- Carries the flux of an AC relay magnet from core to armature, and holds the magnet on its base.
- Datum: core axis, and the face the coil stands on.
- Core: 4.0 mm tenon, riveted from below. Coil skirts stand 11.6 mm apart.
- Base: floor 11.85 mm from the axis. An M2 screw comes through it 3.9 mm high, in a bore 3.44 mm wide and 0.9 mm deep. Two walls on the floor, 6.2 mm apart, have crush ribs 5.92 mm apart to keep the yoke square. Live tags lie 5.2 mm either side of the middle; keep 2 mm away.
- Armature: 1.1 mm plate with an 11.9 mm waist, rocking 3° about a line 10.55 mm beyond the axis, 14.9 mm high. It closes metal to metal on the core, yet must release; the iron is not annealed.
- Return spring: 0.3 mm wire hook, 1.7 N upward, 11.7 mm beyond the axis, 1.4 mm high.
- Lamp holder: slot 1.6 x 2.8 mm, with crush ribs 2.32 mm apart across its width, 12.35 to 13.55 mm beyond the axis, centred 2.0 mm high.
- Room below the datum face: 1.8 mm.
- 500,000 a year.

One strip of 1.4 mm DC01 steel forms foot, bed and hinge leg, so the flux crosses no joint between core and hinge. It is made in a progressive die and nickel plated.

The foot is 6.0 mm wide, which leaves 2.2 mm to the live tags. A collar drawn 0.8 mm out of it fits the base's bore as a dowel and lengthens the M2 thread from 1.4 to 2.2 mm. The bed is 11.2 mm wide, between the coil's skirts.

The leg ends in a 12.2 mm seat between two ears, which keep the armature's waist from sliding. The seat is ground 8° back from its outer edge. The armature rocks on that edge, and the wedge of air, 0.2 mm at its mouth, weakens the remanence that would hold it closed.

A lug lanced from the leg needs no extra piece. Its 1.4 mm neck takes the spring's hook, and its 2.4 mm head stops the hook slipping off and carries the lamp holder.

The model, in FreeCAD:

```python
"""Yoke.

y is up. The core axis is at x = 17.35, z = 0, and the face the coil stands on is at y = -10.4; the base lies toward -x.
"""

import FreeCAD as App
import Part
from FreeCAD import Vector
from math import pi, radians, sin, sqrt, tan

BODY_W = 27.4
BASE_TOP = 5.5
SCREW_D = 2.0
SCREW_Y = -6.5
COLLAR_H = 0.8
YOKE_T, YOKE_R, YOKE_K, YOKE_BED_Y = 1.4, 0.7, 0.38, -10.4
HINGE_X, HINGE_Y = 27.9, 4.5
FOOT_TOP = -3.8
FOOT_R, SHOULDER_X, STEP_X, FLARE_Y, EAR_TOP = 1.0, 22.2, 23.8, (0.5, 1.5), 6.0
FOOT_W, BED_W, BED_X, STEP_W, LEG_W, EARS_W, SEAT_W = 6.0, 11.2, 9.0, 12.6, 14.0, 16.4, 12.2  # widths
COLLAR_D, BEND_Y, BEND_L = SCREW_D + YOKE_T, YOKE_BED_Y + YOKE_R, pi / 2 * (YOKE_R + YOKE_K * YOKE_T)
SEAT_RELIEF = 8
LUG_Y = BEND_Y + YOKE_R + YOKE_T / 2
LUG_HEAD_X = 29.4
LUG_END = 32.1
LUG_W, LUG_R, NECK_W = 2.4, 0.4, 1.4
LANCE = BEND_Y + BEND_L - HINGE_X - YOKE_R  # add an x of the lug to find it on the leg
CORE_X = 17.35
TENON_D = 4.0
CORE_SET_D = 5.0
HOLE_PLAY = 0.1  # rivets in their holes

X, Y, Z = Vector(1, 0, 0), Vector(0, 1, 0), Vector(0, 0, 1)


def both_sides(half):
    """Corners (x, y, radius) of an outline that is symmetric about x, from those above it."""
    return [(x, -y, *r) for x, y, *r in half] + half[::-1]


def outline(corners, origin, u, v):
    """A polygon in the plane of u and v; a third number rounds that corner."""
    points = [origin + u * c[0] + v * c[1] for c in corners]
    spans = []
    for i, (x, y, *r) in enumerate(corners):
        p = points[i]
        if r:
            before = (points[i - 1] - p).normalize()
            after = (points[(i + 1) % len(points)] - p).normalize()
            angle = before.getAngle(after) / 2
            reach = r[0] / tan(angle)
            middle = p + (before + after).normalize() * (r[0] / sin(angle) - r[0])
            spans.append((p + before * reach, middle, p + after * reach))
        else:
            spans.append((p,))
    edges = []
    for i, span in enumerate(spans):
        edges.append(Part.LineSegment(spans[i - 1][-1], span[0]).toShape())
        if len(span) == 3:
            edges.append(Part.Arc(*span).toShape())
    return Part.Face(Part.Wire(edges))


def lug_outline(start, shift=0):
    """The lug's neck and head."""
    return both_sides([(start, NECK_W / 2), (LUG_HEAD_X + shift, NECK_W / 2),
                       (LUG_HEAD_X + shift, LUG_W / 2), (LUG_END + shift, LUG_W / 2, LUG_R)])


# The hinge leg seen along x, with its flare, ears and seat
leg_outline = [(FLARE_Y[0] - 1, LEG_W / 2), (FLARE_Y[0], LEG_W / 2, 0.7), (FLARE_Y[1], EARS_W / 2, 0.7),
               (EAR_TOP, EARS_W / 2, 0.6), (EAR_TOP, SEAT_W / 2, 0.4), (HINGE_Y, SEAT_W / 2)]

# The bed seen along y, from the foot to the stepped shoulder
bed_outline = [(BASE_TOP, FOOT_W / 2), (BED_X, FOOT_W / 2, 0.7), (BED_X, BED_W / 2, 0.7), (SHOULDER_X, BED_W / 2),
               (SHOULDER_X, STEP_W / 2, 0.5), (STEP_X, STEP_W / 2), (STEP_X, LEG_W / 2, 0.5), (HINGE_X, LEG_W / 2)]

half, inner = YOKE_T / 2, HINGE_X - YOKE_T
bed = YOKE_BED_Y - YOKE_T  # underside

# The bent strip, seen from the side
side = outline([
    (BASE_TOP, FOOT_TOP), (BASE_TOP, bed, YOKE_R + YOKE_T),
    (HINGE_X, bed, YOKE_R + YOKE_T), (HINGE_X, FLARE_Y[0] - 1),
    (inner, FLARE_Y[0] - 1), (inner, YOKE_BED_Y, YOKE_R),
    (BASE_TOP + YOKE_T, YOKE_BED_Y, YOKE_R), (BASE_TOP + YOKE_T, FOOT_TOP),
], Vector(0, 0, -LEG_W / 2), X, Y)
plan = outline(both_sides(bed_outline), Vector(0, 0, 0), X, Z).extrude(Y * -BODY_W)
yoke = side.extrude(Z * LEG_W).common(plan)
foot_edges = [e for e in yoke.Edges
              if abs(e.CenterOfMass.y - FOOT_TOP) < 0.01 and e.BoundBox.ZLength < 0.01]
yoke = yoke.makeFillet(FOOT_R, foot_edges)

leg = outline(both_sides(leg_outline), Vector(inner, 0, 0), Y, Z).extrude(X * YOKE_T)
# relief of the seat
relief = outline(
    [(inner, HINGE_Y - YOKE_T * tan(radians(SEAT_RELIEF))), (HINGE_X, HINGE_Y), (inner, HINGE_Y)],
    Vector(0, 0, -SEAT_W / 2), X, Y,
).extrude(Z * SEAT_W)
# the window that the lug leaves
window = outline(lug_outline(BEND_Y, LANCE), Vector(inner, 0, 0), Y, Z).extrude(X * YOKE_T)
yoke = yoke.fuse(leg).removeSplitter().cut(relief).cut(window)

# the lug, from its root
outer_mid, inner_mid = (YOKE_R + YOKE_T) * sqrt(0.5), YOKE_R * sqrt(0.5)
center = Vector(HINGE_X + YOKE_R, BEND_Y, -NECK_W / 2)
outer_start, outer_end = center - X * (YOKE_R + YOKE_T), center + Y * (YOKE_R + YOKE_T)
inner_start, inner_end = center + Y * YOKE_R, center - X * YOKE_R
bend = Part.Face(Part.Wire([
    Part.Arc(outer_start, center + Vector(-outer_mid, outer_mid, 0), outer_end).toShape(),
    Part.LineSegment(outer_end, inner_start).toShape(),
    Part.Arc(inner_start, center + Vector(-inner_mid, inner_mid, 0), inner_end).toShape(),
    Part.LineSegment(inner_end, outer_start).toShape(),
])).extrude(Z * NECK_W)
lug = outline(lug_outline(HINGE_X + YOKE_R), Vector(0, LUG_Y - half, 0), X, Z).extrude(Y * YOKE_T)
yoke = yoke.fuse(bend).fuse(lug)

# countersunk hole for the core
core_foot = Vector(CORE_X, bed, 0)
core_hole = Part.makeCylinder((TENON_D + HOLE_PLAY) / 2, 2 * YOKE_T, core_foot, Y)
countersink = Part.makeCone(CORE_SET_D / 2, 0, CORE_SET_D / 2, core_foot, Y)
yoke = yoke.cut(core_hole).cut(countersink)

# drawn collar, tapped M2
collar_end = Vector(BASE_TOP - COLLAR_H, SCREW_Y, 0)
collar = Part.makeCylinder(COLLAR_D / 2, COLLAR_H, collar_end, X)
screw_hole = Part.makeCylinder(SCREW_D / 2, COLLAR_H + YOKE_T, collar_end, X)
result = yoke.fuse(collar).cut(screw_hole).removeSplitter()
Part.show(result)
```
